This cover closes the top of a jet-driven pool cleaner. Positions are from the pump's axis, heights from the pool floor.

It sits in the shell's oval mouth, 237 × 151 mm, whose edge waves from 139 high at the ends to 167 at the sides and has a ledge 3.5 wide, 2.5 to 2.9 below it. Four shell lugs at (±35, ±53), tops 159 high, have 3.3 holes for 2.9 screws from below. The pump's roof is 168 high and runs out to 68 at each end; its highest screw heads, at (±55, ±24), reach 170.4.

At each end an outlet bezel must show through an opening from 71 to 111 out and 39 to each side. Its face falls there from 163 to 138 high, and the jet leaves toward the end. A flap 37.2 wide hinges at 68 out, 162.5 high. It must be stopped at about 80° open, against a jet of up to 2.6 N. The pump sucks beneath the cover, so seams must be tight. Sun, knocks, pool water. 30,000 a year.

Seams decide most of this shape. The edge follows the mouth's wave, 0.6 mm inside it at the ends and 0.9 at the sides, and stops 0.1 to 0.2 mm above the ledge. Round each outlet a collar reaches down to 0.2 mm above the bezel's face, so little water gets in there. But the flap's notch cuts the collar away, and alone would leave a slit 1.5 mm high and 38 wide above the pump's roof, some 58 mm² at each end, for the pump to suck water in through. So at each notch a rib hangs under the crown, 42 mm long, from 67.4 to 69 out and down to 168.2. It leaves 0.2 mm over the roof, some 8 mm², and clears the open flap by 0.9 mm.

The crown is a dome that rises to 182. It is 3 mm thick measured upright, which leaves about 2.1 mm square to its face where it falls steeply at the ends. Over the pump's screws its underside has come down to about 172, which still clears their heads by more than 1 mm. The outlet openings are 40 × 78 mm and run out over a low sill toward the end, which leaves the jet's way free. A notch 38.4 mm wide in each opening's inner edge lets the flap swing up, and then stops it.

Four bosses come down to the lugs at 159. With 2.5 mm of lug under the head, a 9.5 mm screw has 7 mm of thread, and no screw shows from above. It is injection moulded in dark PC, chosen for toughness against knocks. The mould's cavity passes through both openings.

CAD program (FreeCAD, mm):

```python
"""Top cover."""

import FreeCAD as App
import Part
from FreeCAD import Vector
import math

DRAFT = 1.0
DEEP_DRAFT = 0.6  # on ribs, bores and tall thin walls
SHUT_OFF_DRAFT = 2.5  # on the edges of ports and notches
PILOT = 2.3
BOSS = 6.5
BEARINGS = (0, 22.5, 45, 56.25, 67.5, 78.75, 90)
STATIONS = 24  # points on a quarter of a contour
SHELL_MOUTH = (118.5, 75.5, 2.8, (139, 139.5, 145, 153, 159.5, 165, 167))
COVER_SCREW, COVER_LUG_Z = (35, 53), 159
COVER_TOP, COVER_T, COVER_GAP, DOME_MARGIN = 182, 3, 0.3, 13
WINDOW_X, WINDOW_HALF, WINDOW_R, WINDOW_SILL_Z = (71, 111), 39, (7, 14), 143
BEZEL_CENTRE, BEZEL_R = (-22, -31), 215  # the arc that the bezel's face follows, in x and z
FLAP_HALF = 18.6
NOTCH_RIB_X, NOTCH_RIB_HALF, NOTCH_RIB_Z = (67.4, 69), 21, 168.2  # it ends 0.2 above the pump's roof


def slope(degrees):
    return math.tan(math.radians(degrees))


def polar(r, degrees):
    return r * math.cos(math.radians(degrees)), r * math.sin(math.radians(degrees))


def quartered(*points):
    """Each point in all four quarters."""
    return [(sx * x, sy * y) for x, y in points for sx, sy in ((1, 1), (-1, 1), (-1, -1), (1, -1))]


def peg(x, y, d, z0, z1, draft=DRAFT):
    return Part.makeCone(d / 2, d / 2 - (z1 - z0) * slope(draft), z1 - z0, Vector(x, y, z0))


def pilot(x, y, z0, z1, d=PILOT):
    """The hole for a thread-forming screw: it has its size half way along the thread."""
    return peg(x, y, d + 0.1, z0, z1, DEEP_DRAFT)


def block(x0, x1, y0, y1, z0, z1, draft=DRAFT):
    lean = abs(z1 - z0) * slope(draft)
    wires = []
    for z, less in ((z0, 0), (z1, lean)):
        a, b, c, d = x0 + less, x1 - less, y0 + less, y1 - less
        wires.append(Part.makePolygon([Vector(a, c, z), Vector(b, c, z), Vector(b, d, z), Vector(a, d, z), Vector(a, c, z)]))
    return Part.makeLoft(wires, True, True)


def both_ends(*solids):
    """All that is there twice is turned half round."""
    return [solid.rotated(Vector(0, 0, 0), Vector(0, 0, 1), angle) for angle in (0, 180) for solid in solids]


def height_at(heights, bearing):
    """A smooth run through the heights at BEARINGS, level at the ends and at the sides."""
    k = max(i for i in range(len(BEARINGS) - 1) if BEARINGS[i] <= bearing)
    rates = [(b - a) / (v - u) for a, b, u, v in zip(heights, heights[1:], BEARINGS, BEARINGS[1:])]
    slopes = [0, *(2 * p * q / (p + q) if p * q > 0 else 0 for p, q in zip(rates, rates[1:])), 0]
    h = BEARINGS[k + 1] - BEARINGS[k]
    t = (bearing - BEARINGS[k]) / h
    return (1 + 2 * t) * (1 - t) ** 2 * heights[k] + t * (1 - t) ** 2 * h * slopes[k] + t * t * (3 - 2 * t) * heights[k + 1] + t * t * (t - 1) * h * slopes[k + 1]


def contour(a, b, n):
    """A quarter of the contour in plan."""
    points = []
    for k in range(STATIONS + 1):
        c, s = (abs(v) for v in polar(1, 90 * k / STATIONS))
        reach = (c**n + s**n) ** (-1 / n)
        points.append(Vector(a * reach * c, b * reach * s, 0))
    return points


def tangents(points):
    extended = [Vector(points[1].x, -points[1].y, points[1].z), *points, Vector(-points[-2].x, points[-2].y, points[-2].z)]
    return [(b - a) * 0.5 for a, b in zip(extended, extended[2:])]


def inset(points, by, z=0):
    """The contour moved inward in plan, and laid level."""
    moved = [p + Vector(-t.y, t.x, 0).normalize() * by for p, t in zip(points, tangents(points))]
    return [Vector(p.x, p.y, z) for p in moved]


def edges_of(points):
    """The edges of a whole contour."""
    ways = tangents(points)
    curve = Part.BSplineCurve()
    curve.interpolate(Points=points, Parameters=[float(k) for k in range(len(points))], InitialTangent=ways[0], FinalTangent=ways[-1])
    quarter = curve.toShape()
    half = [quarter, quarter.mirror(Vector(0, 0, 0), Vector(1, 0, 0))]
    return half + [edge.mirror(Vector(0, 0, 0), Vector(0, 1, 0)) for edge in half]


def skin(low, high):
    """A solid through two level contours."""
    low, high = edges_of(low), edges_of(high)
    faces = [Part.makeRuledSurface(a, b) for a, b in zip(low, high)]
    faces += [Part.Face(Part.Wire(edges)) for edges in (low, high)]
    shell = Part.makeShell(faces)
    shell.sewShape()
    return Part.makeSolid(shell)


def dome_z(x, y):
    """The cover's crown: it meets the shell's mouth all round, and is fullest toward the outlets."""
    a, b, n, heights = SHELL_MOUTH
    bearing = math.atan2(abs(y) / b, abs(x) / a)
    reach = (abs(x / a) ** n + abs(y / b) ** n) ** (1 / n)
    return COVER_TOP - (COVER_TOP - height_at(heights, math.degrees(bearing))) * reach ** (2.85 - 0.85 * math.sin(bearing) ** 4)


def dome(drop=0):
    """All that lies under the cover's crown, lowered by drop."""
    xs, ys = ([(half + DOME_MARGIN) * k / 12 for k in range(-12, 13)] for half in SHELL_MOUTH[:2])
    sections = []
    for x in xs:
        curve = Part.BSplineCurve()
        curve.interpolate(Points=[Vector(x, y, dome_z(x, y) - drop) for y in ys], Parameters=[float(k) for k in range(len(ys))])
        sections.append(Part.Wire([curve.toShape()]))
    return Part.makeLoft(sections, False, False, False, 8).Faces[0].extrude(Vector(0, 0, -100))


def window(z, grow=0, end=WINDOW_X[1]):
    """The outlet's recess in plan, at the +X end."""
    x0, x1, half = WINDOW_X[0] - grow, end + grow, WINDOW_HALF + grow
    r0, r1 = (radius + grow for radius in WINDOW_R)
    corners = [
        (x1 - r1, half - r1, r1, 0),
        (x0 + r0, half - r0, r0, 90),
        (x0 + r0, r0 - half, r0, 180),
        (x1 - r1, r1 - half, r1, 270),
    ]
    arcs = [Part.makeCircle(r, Vector(x, y, z), Vector(0, 0, 1), angle, angle + 90) for x, y, r, angle in corners]
    edges = []
    for arc, following in zip(arcs, arcs[1:] + arcs[:1]):
        edges += [arc, Part.makeLine(arc.Vertexes[-1].Point, following.Vertexes[0].Point)]
    return Part.Wire(edges)


def window_prism(grow, end, z0, z1, draft=DEEP_DRAFT):
    lean = abs(z1 - z0) * slope(draft)
    return Part.makeLoft([window(z0, grow, end), window(z1, grow - lean, end)], True, True)


def under_bezel(lift=0, half=60):
    """All that lies under the bezel's face, raised by lift."""
    x, z = BEZEL_CENTRE
    return Part.makeCylinder(BEZEL_R + lift, 2 * half, Vector(x, -half, z), Vector(0, 1, 0))


def recess():
    """The window, and the bay that runs out of it over the sill toward the nose."""
    bay = window_prism(0, SHELL_MOUTH[0] + 10, COVER_TOP - 6, WINDOW_SILL_Z).cut(under_bezel(2))
    return bay.fuse(window_prism(0, WINDOW_X[1], COVER_TOP - 6, 130)).removeSplitter()


def flap_notch():
    """The open flap stops in this notch of the cover."""
    half = FLAP_HALF + 0.6
    return block(60, WINDOW_X[0] + 5, -half, half, dome_z(WINDOW_X[0], FLAP_HALF) - 1.7, 150, -SHUT_OFF_DRAFT)


edge = inset(contour(*SHELL_MOUTH[:3]), COVER_GAP + 0.1)
cover = skin(inset(edge, 0, z=125), inset(edge, 0.7, z=COVER_TOP + 5)).common(dome())
cover = cover.cut(dome(COVER_T))

mid_dome = dome(COVER_T / 2)
collar = window_prism(2.2, WINDOW_X[1] + 1.2, 175, SHELL_MOUTH[3][0] - 2).common(mid_dome).cut(under_bezel(0.2))
cover = cover.fuse(both_ends(*collar.Solids)).removeSplitter()
cover = cover.cut(both_ends(flap_notch()))

notch_rib = block(*NOTCH_RIB_X, -NOTCH_RIB_HALF, NOTCH_RIB_HALF, NOTCH_RIB_Z, COVER_TOP, -DEEP_DRAFT).common(mid_dome)
cover = cover.fuse(both_ends(*notch_rib.Solids))  # shuts the slit where the notch cuts the collar away

bosses = [solid for x, y in quartered(COVER_SCREW) for solid in peg(x, y, BOSS, COVER_LUG_Z, COVER_TOP, -DRAFT).common(mid_dome).Solids]
cover = cover.fuse(bosses).removeSplitter()

cover = cover.cut(both_ends(*recess().Solids))
cover = cover.cut([pilot(x, y, COVER_LUG_Z, COVER_LUG_Z + 9) for x, y in quartered(COVER_SCREW)])

result = cover.removeSplitter()
Part.show(result)
```
